- Job: closes the rear of a servo motor, and carries the rear bearing, the resolver and two cable receptacles. Datum: its front face, z to the rear.
- Motor tube ahead: bore 100, widened up to 0.06 by a shrunk-in stator that ends at z = -12.5; O-ring in the mouth; M4 threads on 110 at 45 degrees; 3 mm dowel at radius 55.5, 35 degrees.
- End turns reach z = 7.5 and radius 43.8; a thermal switch on them reaches z = 11.5. Seven insulated leads with two plugs must pass to the rear.
- Bearing 40 x 12 from z = 2.5, free to slide, with a wave washer 1.9 high behind it; 180 N radial.
- Resolver: rim 52.4 x 2.4 seated at z = 21.5, three M3 screws on 58.
- Receptacles on one flat side at z = 35.5, 41 apart: rear bodies 33.6 and 27.3 across, M3 screws on squares of 31.75 and 27.
- Beside the resolver, seated at z = 23.75: the leads' inner sockets, on two M3 screws on 66 at 0 and 180 degrees, and the protective earth's ring terminal, on an M4 screw on 75 at -40 degrees.
- Flat cover at z = 62.5, M3 screws on a 94 square, sponge gasket.
- IP65, case near 100 °C, 1,500 a year.

Two rooms back to back, with a bearing wall between, suit a gravity die casting in A356: both draw straight out at 1.5 degrees, and 1,500 a year can carry the die.

The outside is 104 mm square, which gives the receptacles flat seats and leaves side walls of 6 mm round a 92 mm room. The front pocket, 95 mm across, keeps 3 mm of air round the end turns.

The spigot is 99.98 mm across, since the shrunk-in stator widens its seat and adds the rest of the play. It is 8 mm long and stops 4.5 mm short of the stator.

Hot aluminium loosens its hold on a steel ring, so the bearing seat has a 42.5 mm groove for a 1.5 mm O-ring. The gland is 1.25 mm deep and squeezes it 17%.

A crescent window, 9 mm wide at radius 40, passes the leads. The resolver's boss ends 0.15 mm below its rim, so that washers can clamp it.

The part in CadQuery (millimetres):

```python
"""Rear housing."""

import math
import cadquery as cq

FLANGE_T = 11.2
NECK_L = 33.3
PLATE_T = 5
PLATE_AT = FLANGE_T + NECK_L
FINS_AT = PLATE_AT + PLATE_T
LEAD = 0.5
BREAK = 0.3
THREE = (30, 150, 270)  # angles of the resolver's screws
FINS_L = 123
STATOR_D = 100
TIE_PCD = 110  # the rear housing's four screws
DOWEL_OUT = 2.5
DOWEL_PCD = 111
DOWEL_ANGLE = 35
DOWEL_HOLE = 3.2
REAR_AT = FINS_AT + FINS_L
BODY_L, REAR, REAR_R = 238, 104, 6
COVER_T = 3
COVER_AT = BODY_L - COVER_T
REAR_L = COVER_AT - REAR_AT
POCKET_D, WALL_AT, WALL_T, CAST_R = 95, 14.5, 5, 2  # room for the end turns with 3 of air round them, and the bearing wall
REAR_SPIGOT_L = 8  # ends 4.5 behind the stack, clear of it at any thickness of its sheets
REAR_SPIGOT_PLAY = 0.02  # in the bare housing; the shrunk-in stack widens this seat, which gives the rest of the play
ROOM, ROOM_R, ROOM_DRAFT, POCKET_DRAFT = 92, 10, 1.5, 1.5
REAR_BEARING, REAR_BEARING_AT = (17, 24.4, 40, 12), 175  # 6203
REAR_HUB, REAR_HUB_AT, SHAFT_HOLE = 50, 1, 32
SEAT_GROOVE = 42.5
SEAT_GROOVE_W = 2
SEAT_RING_AT = REAR_BEARING_AT + REAR_BEARING[3] / 2
WAVE_H = 1.9
WINDOW_PCD = 80
WINDOW_W = 9
WINDOW_FROM = 208
WINDOW_TO = 250
EARTH_PCD = 75
EARTH_ANGLE = -40
EARTH_BOSS = 13
PAD_PCD, PAD_D = 66, 13  # a pad on each side of the resolver carries the inner sockets
COVER_SCREWS = 94
REBATE, REBATE_R, REBATE_H = 100, 17, 1.35  # holds the gasket inside the screws; the cover seats on metal
PLUGS_AT, POWER_X, PLUG_SPACING = 208, 15.5, 41
POWER = dict(x=POWER_X, screws=31.75, sleeve=33.6)
SIGNAL = dict(x=POWER_X - PLUG_SPACING, screws=27, sleeve=27.3)
SLEEVE_PLAY = 0.5
PLUG_HOLE_L = 10
RESOLVER_AT = 194
RESOLVER_D = 52.4
RESOLVER_RIM = 2.4
RESOLVER_PCD = 58
RESOLVER_BOSS = 67
RESOLVER_STOP = 46
BOSS_TOP = RESOLVER_AT + RESOLVER_RIM - REAR_AT - 0.15  # the rim stands proud, so that the washers clamp it
TIE_SCREW = (4, 30)
PLUG_SCREW, COVER_SCREW, RESOLVER_SCREW, EARTH_SCREW = (3, 10), (3, 12), (3, 8), (4, 8)
POWER_JACK_SCREW = (3, 35)
PITCH, CLEARANCE = {3: 0.5, 4: 0.7, 6: 1}, {3: 3.4, 4: 4.5}
TIE_GRIP, TIE_SEAT = WALL_AT + WALL_T - 0.5, 8  # spot-faced


def polar(diameter, angle):
    return diameter / 2 * math.cos(math.radians(angle)), diameter / 2 * math.sin(math.radians(angle))


def square(side):
    return [(u * side / 2, v * side / 2) for u, v in ((1, 1), (-1, 1), (-1, -1), (1, -1))]


def slope(angle):
    return math.tan(math.radians(angle))


def tapped(screw, grip):
    """Depths of thread and of drilled hole under a screw that passes through grip."""
    d, length = screw
    thread = math.ceil(length - grip + 2 * PITCH[d])
    return thread, thread + math.ceil(2 * PITCH[d])


TIE_HOLES = [polar(TIE_PCD, a) for a in range(45, 360, 90)]
RESOLVER_HOLES = [polar(RESOLVER_PCD, a) for a in THREE]
COVER_HOLES = square(COVER_SCREWS)
PAD_HOLES = [(side * PAD_PCD / 2, 0) for side in (1, -1)]
DOWEL_SPOT = polar(DOWEL_PCD, DOWEL_ANGLE)
EARTH_SPOT = polar(EARTH_PCD, EARTH_ANGLE)


def turned(points):
    """A half section (radius, z), turned about z."""
    return cq.Workplane("XZ").polyline(points).close().revolve(360, (0, 0, 0), (0, 1, 0))


def blind_hole(d, depth, drill=None):
    """A hole that goes down from z = 0 and ends in the drill's point; a tapped one is d across to depth[0], and drilled to depth[1]."""
    (top, bottom), r = depth if drill else (depth, depth), (drill or d) / 2
    points = [(0, 0), (d / 2, 0), (d / 2, -top), (r, -top), (r, -bottom), (0, -bottom - r / slope(59))]
    return turned(list(dict.fromkeys(points)))


def tapped_hole(screw, grip):
    return blind_hole(screw[0], tapped(screw, grip), screw[0] - PITCH[screw[0]])


def cylinders(spots, d, z, height):
    return cq.Workplane("XY", origin=(0, 0, z)).pushPoints(spots).circle(d / 2).extrude(height)


FLOOR_AT = WALL_AT + WALL_T
REAR_SPIGOT = STATOR_D - REAR_SPIGOT_PLAY
WAVE_SEAT = REAR_BEARING_AT + REAR_BEARING[3] + WAVE_H - REAR_AT
RESOLVER_SEAT = RESOLVER_AT - REAR_AT
RESOLVER_RELIEF = RESOLVER_SEAT - 2
SEAT_GROOVE_AT = SEAT_RING_AT - SEAT_GROOVE_W / 2 - REAR_AT
POCKET_MOUTH = [(POCKET_D / 2 + 0.8, -REAR_SPIGOT_L), (POCKET_D / 2 - 0.2, 1 - REAR_SPIGOT_L)]  # a lead-in over the end turns and their leads


def rear_pocket():
    """The cast room of the end turns, round the bearing's hub."""
    lean = slope(POCKET_DRAFT)
    pocket = turned([
        (0, -REAR_SPIGOT_L),
        (POCKET_D / 2, -REAR_SPIGOT_L),
        (POCKET_D / 2 - (WALL_AT + REAR_SPIGOT_L) * lean, WALL_AT),
        (REAR_HUB / 2 + (WALL_AT - REAR_HUB_AT) * lean, WALL_AT),
        (REAR_HUB / 2, REAR_HUB_AT),
        (0, REAR_HUB_AT),
    ])
    return pocket.faces(">Z").edges().fillet(CAST_R)


def rear_room():
    """The cast room of resolver and leads, with the resolver's boss, the earth boss and the sockets' pads."""
    outline = (
        cq.Sketch()
        .circle(RESOLVER_BOSS / 2)
        .push([EARTH_SPOT])
        .circle(EARTH_BOSS / 2)
        .push(PAD_HOLES)
        .circle(PAD_D / 2)
        .reset()
        .clean()
        .vertices()
        .filter(lambda v: abs(math.hypot(v.X, v.Y) - RESOLVER_BOSS / 2) < 0.01)
        .fillet(CAST_R)
        .reset()
    )
    boss = cq.Workplane("XY", origin=(0, 0, FLOOR_AT)).placeSketch(outline).extrude(BOSS_TOP - FLOOR_AT, taper=3)
    return (
        cq.Workplane("XY", origin=(0, 0, REAR_L))
        .placeSketch(cq.Sketch().rect(ROOM, ROOM).vertices().fillet(ROOM_R).reset())
        .extrude(FLOOR_AT - REAR_L, taper=ROOM_DRAFT)
        .cut(boss)
        .faces("<Z")
        .edges()
        .fillet(1.2)
    )


def window(z, height):
    """The crescent through which the leads pass."""
    outer, inner, middle = WINDOW_PCD + WINDOW_W, WINDOW_PCD - WINDOW_W, (WINDOW_FROM + WINDOW_TO) / 2
    return (
        cq.Workplane("XY", origin=(0, 0, z))
        .moveTo(*polar(outer, WINDOW_FROM))
        .threePointArc(polar(outer, middle), polar(outer, WINDOW_TO))
        .tangentArcPoint(polar(inner, WINDOW_TO), relative=False)
        .threePointArc(polar(inner, middle), polar(inner, WINDOW_FROM))
        .tangentArcPoint(polar(outer, WINDOW_FROM), relative=False)
        .close()
        .extrude(height)
    )


spigot, seat = REAR_SPIGOT / 2, REAR_BEARING[2] / 2
housing = (
    cq.Workplane("XY")
    .rect(REAR, REAR)
    .extrude(REAR_L)
    .edges("|Z")
    .fillet(REAR_R)
    .union(turned([(0, 0), (0, -REAR_SPIGOT_L), (spigot - LEAD, -REAR_SPIGOT_L), (spigot, 1 - REAR_SPIGOT_L), (spigot, 0)]))
    .cut(rear_pocket())
    .cut(turned([(0, -REAR_SPIGOT_L), *POCKET_MOUTH, (0, POCKET_MOUTH[-1][1])]))
    .cut(rear_room())
)

# seats of bearing, wave washer and resolver
housing = housing.cut(turned([
    (0, REAR_HUB_AT),
    (seat + LEAD, REAR_HUB_AT),
    (seat, REAR_HUB_AT + LEAD),
    (seat, WAVE_SEAT),
    (SHAFT_HOLE / 2, WAVE_SEAT),
    (SHAFT_HOLE / 2, RESOLVER_RELIEF),
    (RESOLVER_STOP / 2, RESOLVER_RELIEF),
    (RESOLVER_STOP / 2, RESOLVER_SEAT),
    (RESOLVER_D / 2, RESOLVER_SEAT),
    (RESOLVER_D / 2, BOSS_TOP - BREAK),
    (RESOLVER_D / 2 + BREAK, BOSS_TOP),
    (0, BOSS_TOP),
]))
housing = housing.cut(cylinders([(0, 0)], SEAT_GROOVE, SEAT_GROOVE_AT, SEAT_GROOVE_W))
housing = housing.cut(window(WALL_AT - CAST_R, WALL_T + 2 * CAST_R))

rebate = (
    cq.Workplane("XY", origin=(0, 0, REAR_L - REBATE_H))
    .rect(REBATE, REBATE)
    .extrude(REBATE_H)
    .edges("|Z")
    .fillet(REBATE_R)
)
housing = housing.cut(rebate)

housing = housing.cut(cylinders(TIE_HOLES, CLEARANCE[TIE_SCREW[0]], 0, FLOOR_AT))
housing = housing.cut(cylinders(TIE_HOLES, TIE_SEAT, TIE_GRIP, 2 * CAST_R))

dowel_hole = blind_hole(DOWEL_HOLE, DOWEL_OUT + 0.5).rotate((0, 0, 0), (1, 0, 0), 180)
housing = housing.cut(dowel_hole.translate((*DOWEL_SPOT, 0)))

cover_hole = tapped_hole(COVER_SCREW, COVER_T)
for x, y in COVER_HOLES:
    housing = housing.cut(cover_hole.translate((x, y, REAR_L)))

for spots, (thread, _) in ((RESOLVER_HOLES, RESOLVER_SCREW), (PAD_HOLES, POWER_JACK_SCREW), ([EARTH_SPOT], EARTH_SCREW)):
    housing = housing.cut(cylinders(spots, thread, WALL_AT - CAST_R, BOSS_TOP - WALL_AT + CAST_R))

for plug in (POWER, SIGNAL):
    housing = housing.cut(
        cq.Workplane("XZ", origin=(plug["x"], REAR / 2, PLUGS_AT - REAR_AT))
        .circle((plug["sleeve"] + SLEEVE_PLAY) / 2)
        .pushPoints(square(plug["screws"]))
        .circle(PLUG_SCREW[0] / 2)
        .extrude(PLUG_HOLE_L)
    )

result = housing
```
